Part: the top of a robot's shoulder frame, over the arm servos and under the neck. Datum: the neck's turning axis, y backward.

- Four servo cases, 40 mm high, lie under it, with M2.5 threads at x = ±84, y = -18 and 28, and at x = ±68, y = 0 and 46. Each pair may twist with 20 N m about a fore-and-aft axis.
- Two spacer bars: M4 threads at x = ±45, y = -28 and 56.
- The neck's servo, 40 mm wide, stands from y = -13 to 48. It is 1 mm taller than the others, and its horn rises 4 mm more.
- The neck stands on four posts at (±27, ±29), fixed by M4 screws from above; its tipping moment is 5 N m.
- A stiffening rim, 46 to 58 mm in radius, lies on the front edge, with five M4 screws on a 52 mm radius, 20 degrees apart.
- One a year.

The servos do half the work of this frame: clamped between two plates, their cases keep them apart. The upper plate then needs only shear strength and a flat face, so it is 6 mm 6061-T6, laser cut, then drilled and tapped by coordinates on a mill; a jig wouldn't pay for one plate a year.

A pair's 20 N m becomes a push and pull of 500 N in the two plates, 40 mm apart. Here four M2.5 screws share it, 125 N each. The neck's 5 N m over posts 58 mm apart pulls two of them with 43 N each.

The plate is 186 mm wide and runs from y = -34 to 62. A disc of 58 mm radius about the neck's axis brings the front edge forward to carry the rim. The taller neck servo stands up into a cut-out 40.8 mm wide, so the plate still lies flat on the other four. Posts and rim screw into M4 threads in the plate: no nut could be reached under the posts, and under the rim, where the plate juts out ahead of the front spacer, threads save five nuts.

CAD program (build123d, mm):

```python
"""Upper shoulder plate."""

import math
from build123d import *

UP = (0, 0, 1)
SIDES = (-1, 1)
CLEAR = {2: 2.4, 2.5: 2.9, 3: 3.4, 4: 4.5, 5: 5.5, 6: 6.6, 8: 9}  # ISO 273 medium


def pm(size, about=0):
    """The two places that lie size to each side of about."""
    return about - size, about + size


def grid(xs, ys, zs):
    """Every point whose coordinates come from the three lists; a single number stands for a list of one."""
    xs, ys, zs = (v if isinstance(v, (tuple, list)) else (v,) for v in (xs, ys, zs))
    return [(x, y, z) for x in xs for y in ys for z in zs]


def polar(radius, degrees):
    return radius * math.cos(math.radians(degrees)), radius * math.sin(math.radians(degrees))


SERVOS = {
    "large": dict(w=40, nose=14, tail=51, t=46, horn=28, circle=22, used=(45, 135, 225, 315), thread=2.5, hole_x=15, hole_y=(-26, -42)),
    "medium": dict(w=40, nose=13, tail=48, t=41, horn=28, circle=22, used=(45, 135, 225, 315), thread=2.5, hole_x=15, hole_y=(-26, -42)),
    "small": dict(w=36, nose=11, tail=39, t=36, horn=22, circle=16, used=(270, 0, 90, 180), thread=2, hole_x=13, hole_y=(-20, -32)),
}
LARGE, MEDIUM, SMALL = SERVOS.values()
SIDE_HOLE_Z = 9
ROLL_X = 110
ROLL_Y = 14
UPPER_T = 6
SHOULDER_HALF_W = 93
SHOULDER_HALF_D = 48
SPACER_T = 12
SPACER_SCREW_X = 45
RIM_R = (46, 58)
RIM_SCREW_ANGLES = (-40, -20, 0, 20, 40)
NECK_POSTS = grid(pm(27), pm(29), 0)


def rods(d, length, way, points, mode=Mode.ADD):
    """Cylinders that start at the points and run along way."""
    with Locations(*[Plane(p, z_dir=way).location for p in points]):
        Cylinder(d / 2, length, align=(Align.CENTER, Align.CENTER, Align.MIN), mode=mode)


def holes(d, depth, way, points):
    rods(d, depth, way, points, Mode.SUBTRACT)


def profile(points, radius=0):
    """A polygon's face; a corner is rounded by its third number, or else by radius."""
    corners = [Vector(p[0], p[1]) for p in points]
    ends, edges = [], []
    for k, (p, here) in enumerate(zip(points, corners)):
        r = p[2] if len(p) > 2 else radius
        a, b = (corners[k - 1] - here).normalized(), (corners[(k + 1) % len(corners)] - here).normalized()
        half = math.radians(a.get_angle(b)) / 2
        ends.append((here + a * r / math.tan(half), here + (a + b).normalized() * (r / math.sin(half) - r), here + b * r / math.tan(half)))
    for k, (start, middle, end) in enumerate(ends):
        if (ends[k - 1][2] - start).length > 1e-6:
            edges.append(Edge.make_line(ends[k - 1][2], start))
        if (end - start).length > 1e-6:
            edges.append(Edge.make_three_point_arc(start, middle, end))
    face = Face(Wire(edges))
    return face if face.normal_at().Z > 0 else -face


def oblong(x, y, radius=0):
    return profile([(x[0], y[0]), (x[1], y[0]), (x[1], y[1]), (x[0], y[1])], radius)


def slab(face, plane, limits, mode=Mode.ADD):
    """Extrudes a face that is drawn in "XY", "YZ" or "XZ" between two limits on the third axis."""
    low, high = sorted(limits)
    at = {"XY": Plane.XY.offset(low), "YZ": Plane.YZ.offset(low), "XZ": Plane.XZ.offset(-high)}[plane]
    extrude(at * face, amount=high - low, dir=at.z_dir, mode=mode)


ROLL_CASE_SCREWS = [(s * (ROLL_X + y), ROLL_Y + f * LARGE["t"] / 2 + z, 0) for s in SIDES for f in SIDES for y, z in zip(LARGE["hole_y"], pm(SIDE_HOLE_Z))]
SPACER_Y = pm(SHOULDER_HALF_D - SPACER_T / 2, ROLL_Y)
SPACER_SCREWS = grid(pm(SPACER_SCREW_X), SPACER_Y, 0)
RIM_SCREWS = [(*polar(sum(RIM_R) / 2, angle - 90), 0) for angle in RIM_SCREW_ANGLES]


def shoulder_outline():
    return oblong(pm(SHOULDER_HALF_W), pm(SHOULDER_HALF_D, ROLL_Y), 3)


with BuildPart() as plate:
    slab(shoulder_outline(), "XY", (0, UPPER_T))
    rods(2 * RIM_R[1], UPPER_T, UP, [(0, 0, 0)])
    slab(oblong(pm(MEDIUM["w"] / 2 + 0.4), (-MEDIUM["nose"] - 3, MEDIUM["tail"] + 0.4), 1), "XY", (0, UPPER_T), Mode.SUBTRACT)
    holes(CLEAR[2.5], UPPER_T, UP, ROLL_CASE_SCREWS)
    holes(CLEAR[4], UPPER_T, UP, SPACER_SCREWS)
    holes(4, UPPER_T, UP, NECK_POSTS + RIM_SCREWS)

result = plate.part
```
